Shoes, mops and cart wheels will scuff the lower ends of this hospital robot, and visitors see them first. We want a smooth closure round each end; 120 a year.

Datum: robot's centre, y toward the end, z from the floor. It wraps two steel plates, at z 30 to 34 and z 118 to 126, with the same outline: 244.5 either side, corners of 38 radius, and a shallow V nose of 8 degrees a side, rounded to 78, whose sides would meet at y 546. Behind y 470 the frame's side walls stand at x ±245, with M5 nuts at y 385 and 450, z 88. A side panel ends at y 354.5. A scanner looks out directly above z 126, so nothing may rise past that. Outside, a foam bumper leaves room for 2 mm beyond the walls' faces up to z 50. The bumper takes real collisions.

This is a wrapped strip, so I make it from one sheet: laser cut flat, then rolled at the nose and both corners. Polished 304 needs no coating that shoes could scrape off, and it stands disinfectant, but chlorine has to be rinsed off before it dries, or it pits the steel.

The sheet is 1.5 thick, which stays inside the 2 mm that the bumper leaves. Collisions aren't its job, and the two plates back it 0.5 behind, top and bottom, so a kick can't push its edges in.

It runs from z 30 to 126, the full height up to the scanner's view. The sides lie flat on the walls. The corners have an outside radius of 40 and the nose 80, to follow the plates. It starts at y 355, 0.5 from the side panel.

Two screws a side hold it. Their holes are 6.6 for M5, because a rolled strip never comes out exactly to length.

The model, in FreeCAD:

```python
"""End skirt. Its lower edge is at z = 0 here, which is 30 above the floor; x and y count from the robot's centre."""

import math
import FreeCAD as App
import Part
from FreeCAD import Vector

CLEAR = {3: 3.4, 4: 4.5, 5: 5.5, 6: 6.6, 8: 9, 10: 11}  # clearance holes, ISO 273
HALF_W = 250
NOSE_ANGLE, NOSE_R = 8, 80
SLOT_Z, SLOT_END = 126, 355
PANEL_T = 1.5
SKIRT_NOSE, SKIRT_CORNER = 548, 40
SKIRT_SCREWS = [(385, 88), (450, 88)]
BASE_Z = 30
WALL_T = 3
WALL_X = 242
WALL_OUT = WALL_X + WALL_T
SKIRT_HALF = WALL_OUT + PANEL_T


def tan(degrees):
    return math.tan(math.radians(degrees))


def cos(degrees):
    return math.cos(math.radians(degrees))


def sin(degrees):
    return math.sin(math.radians(degrees))


def arc(x, y, radius, start, end):
    """An arc about (x, y), from one angle to the other."""
    points = [Vector(x + radius * cos(a), y + radius * sin(a), 0) for a in (start, (start + end) / 2, end)]
    return Part.Arc(*points).toShape()


def nose_plan(half, tip, corner, back, inset=0):
    """The plan of an end: straight sides, round corners and a shallow V, drawn in by inset."""
    half, tip = half - inset, tip - inset / cos(NOSE_ANGLE)
    corner, nose = corner - inset, NOSE_R - inset
    corner_x = half - corner
    corner_y = tip - corner / cos(NOSE_ANGLE) - corner_x * tan(NOSE_ANGLE)
    nose_y = tip - nose / cos(NOSE_ANGLE)
    right = arc(corner_x, corner_y, corner, 0, 90 - NOSE_ANGLE)
    front = arc(0, nose_y, nose, 90 - NOSE_ANGLE, 90 + NOSE_ANGLE)
    left = arc(-corner_x, corner_y, corner, 90 + NOSE_ANGLE, 180)
    back_right, back_left = Vector(half, back, 0), Vector(-half, back, 0)
    return Part.Face(Part.Wire([
        Part.makeLine(back_left, back_right),
        Part.makeLine(back_right, right.firstVertex().Point),
        right,
        Part.makeLine(right.lastVertex().Point, front.firstVertex().Point),
        front,
        Part.makeLine(front.lastVertex().Point, left.firstVertex().Point),
        left,
        Part.makeLine(left.lastVertex().Point, back_left),
    ]))


def skirt_plan(back, inset=0):
    return nose_plan(SKIRT_HALF, SKIRT_NOSE, SKIRT_CORNER, back, inset)


up = Vector(0, 0, SLOT_Z - BASE_Z)
skirt = skirt_plan(SLOT_END).extrude(up)
skirt = skirt.cut(skirt_plan(SLOT_END - 1, PANEL_T).extrude(up))
for y, z in SKIRT_SCREWS:
    skirt = skirt.cut(Part.makeCylinder(CLEAR[6] / 2, 2 * HALF_W, Vector(-HALF_W, y, z - BASE_Z), Vector(1, 0, 0)))

result = skirt
Part.show(result)
```
